- Driven pulley on the input shaft of a robot's wrist reducer.
- Datum: end face of that hollow shaft, flush with the outside of the forearm's prong.
- Shaft: Ø30 outside, bore 21, four M3 threads on Ø25.5 in its end. The prong's hole round it is Ø52.
- Belt: HTD, 3 mm pitch, 9 wide, from a 20-tooth motor pulley 154.2 away; the ratio is 2:1.
- The belt must run clear of the prong. A cover leaves 16 mm outside the datum.
- The belt comes already laid on the motor's pulley, which has a rim on each side, and is slid onto this one endwise.
- Torque: 1.4 N·m at peak, up to 2500 rpm, reversing all the time.
- 150 a year.

A ratio of 2:1 from 20 teeth makes 40 teeth, and at 3 mm pitch that is Ø37.4 over the tips. The pulley has no rims, because the belt has to slide on from the end; the motor's pulley keeps it in track.

The teeth start 3 mm outside the shaft's end, so the belt clears the prong. They are 10 wide for a 9 mm belt and finish at 13, inside the 16 allowed. A socket 2 deep fits over the Ø30 shaft and centres the pulley.

Four M3 screws pass through an 11 mm web into the shaft's end. Their heads lie partly sunk in a recess of Ø32 and stand 1 mm proud. At peak each screw has to hold 1.4 / (4 × 0.01275) = 27 N by friction.

The blank is turned from 6061, the teeth are milled, and hard anodising protects them from the belt's wear.

The part in CadQuery (millimetres):

```python
"""J5 pulley."""

import math
import cadquery as cq

LEAD_IN = 0.5  # chamfer of bores and spigots

# the end of the reducer's hollow shaft
SHAFT_D = 30
BORE = 21
SHAFT_PCD = 25.5

# An HTD belt stage.
PITCH = 3
WIDTH = 9
GEAR_TEETH = 40
TIP_D = round(GEAR_TEETH * PITCH / math.pi - 0.76, 2)
FACE = WIDTH + 1

J5_REACH = 3  # where the teeth start
START = -2
END = J5_REACH + FACE
WEB = 11


def polar(r, degrees, centre=(0, 0)):
    return centre[0] + r * math.cos(math.radians(degrees)), centre[1] + r * math.sin(math.radians(degrees))


def tooth_form(sketch):
    """Draws the tooth form anticlockwise: for each groove a tip, its bottom and a tip."""
    # A pulley's groove, ISO 13050 H3M: its radius and depth, the radius of its tips, and the angle of its flanks.
    r, depth, tip, lean = 0.95, 1.25, 0.3, 15
    outer = TIP_D / 2
    bottom = outer - depth + r
    half = lean + math.degrees(math.asin((r + tip - bottom * math.sin(math.radians(lean))) / (outer - tip)))
    land, flank = 180 / GEAR_TEETH, 90 - lean
    arcs = [
        (outer - tip, -half, tip, -land, flank),
        (bottom, 0, r, 180 + flank, 180 - flank),
        (outer - tip, half, tip, -flank, land),
    ]
    for k in range(GEAR_TEETH):
        turn = 360 * k / GEAR_TEETH
        for far, angle, radius, a, b in arcs:
            centre = polar(far, turn + angle)
            first, middle, last = (polar(radius, turn + t, centre) for t in (a, (a + b) / 2, b))
            sketch = sketch.lineTo(*first) if k or angle != -half else sketch.moveTo(*first)
            sketch = sketch.threePointArc(middle, last)
    return sketch.close()


# Drawn from the end of the reducer's hollow shaft: socket, hub, teeth.
c = LEAD_IN
hub_r = (SHAFT_D + 4) / 2
tip_r = TIP_D / 2
socket_r = SHAFT_D / 2
bore_r = (BORE - 1.4) / 2
recess_r = (SHAFT_PCD + 6.5) / 2

pulley = (
    cq.Workplane("XZ")
    .polyline([
        # outside
        (hub_r - c, START), (hub_r, START + c), (hub_r, J5_REACH),
        (tip_r - c, J5_REACH), (tip_r, J5_REACH + c), (tip_r, END - c), (tip_r - c, END),
        # inside
        (recess_r + c, END), (recess_r, END - c), (recess_r, WEB),
        (bore_r + c, WEB), (bore_r, WEB - c), (bore_r, c), (bore_r + c, 0),
        (socket_r, 0), (socket_r, START + c), (socket_r + c, START),
    ])
    .close()
    .revolve(360, (0, 0, 0), (0, 1, 0))
)

# teeth
pulley = pulley.cut(
    tooth_form(cq.Workplane("XY", origin=(0, 0, J5_REACH)).circle(TIP_D)).extrude(FACE)
)

# screw holes in the web
pulley = pulley.cut(
    cq.Workplane("XY").polarArray(SHAFT_PCD / 2, 45, 360, 4).circle(3.2 / 2).extrude(WEB)
)

result = pulley
```
